A scrubbing deck hangs from a vehicle's floor on parallel links. This part holds the front pivots of the links on one side.

Datum: the underside of the floor plate, and the rear face of a 40 mm deep cross member under it.

- Two pivots, 20 mm behind the datum face, at 36 and 86 mm below the floor. Each takes the M10 thread of a shoulder screw; the thread is 12 mm long and has a 5 mm nut.
- The links swing against the outer face, so nothing may stand out there.
- A tube on the upper link sweeps past behind, 41 mm from the upper pivot, from 24 degrees below level to 3 above.
- Loads at the upper pivot: 1.1 kN to the rear while lifting, and 550 N sideways when the deck is wedged against shelving.
- Wet surroundings, 800 pieces a year.

Sideways load decides this plate, as it bends across its thickness. At the floor, 550 N x 36 mm is 20 N m. A 6 mm plate that is 54 mm wide there sees 61 MPa, which suits plain S235. The 1.1 kN lifting load acts in the plate's own plane and adds about 14 MPa.

I laser-cut it flat and weld its top edge to the floor. It widens from 40 to 54 mm toward that weld. Below, it ends 17 mm under the lower pivot and 20 mm behind both, which leaves the swinging tube its room.

The pivots are tapped M10 straight into the plate. Six millimetres is a short thread, so each screw runs on into a thin nut on the inner face. The outer face stays flat for the links.

CAD program (CadQuery, mm):

```python
"""Deck hanger.

x = 0 is the middle of the plate's thickness, y points to the rear and z up.
The floor plate's underside lies at z = 276, and the cross member's rear face at y = 190.
"""

import cadquery as cq

FLOOR_Z = 280
FLOOR_T = 4
UNDER_FLOOR = FLOOR_Z - FLOOR_T
CROSS_TUBE = 40
CROSS_YS = (170, 1020)
LINK_T = 6
HANGER_Y = 210
HANGER_ZS = (190, 240)

start, foot = CROSS_YS[0] + CROSS_TUBE / 2, HANGER_ZS[0] - 17

hanger = (
    cq.Workplane("YZ")
    .polyline([
        (start, UNDER_FLOOR),
        (start, foot),
        (HANGER_Y + 20, foot),
        (HANGER_Y + 20, 255),
        (HANGER_Y + 34, UNDER_FLOOR),
    ])
    .close()
    .extrude(LINK_T / 2, both=True)
    .edges("|X and <Z")
    .fillet(15)
    .edges(cq.selectors.NearestToPointSelector((0, HANGER_Y + 20, 255)))
    .fillet(20)
)

holes = (
    cq.Workplane("YZ")
    .pushPoints([(HANGER_Y, z) for z in HANGER_ZS])
    .circle(10 / 2)
    .extrude(LINK_T, both=True)
)

result = hanger.cut(holes)
```
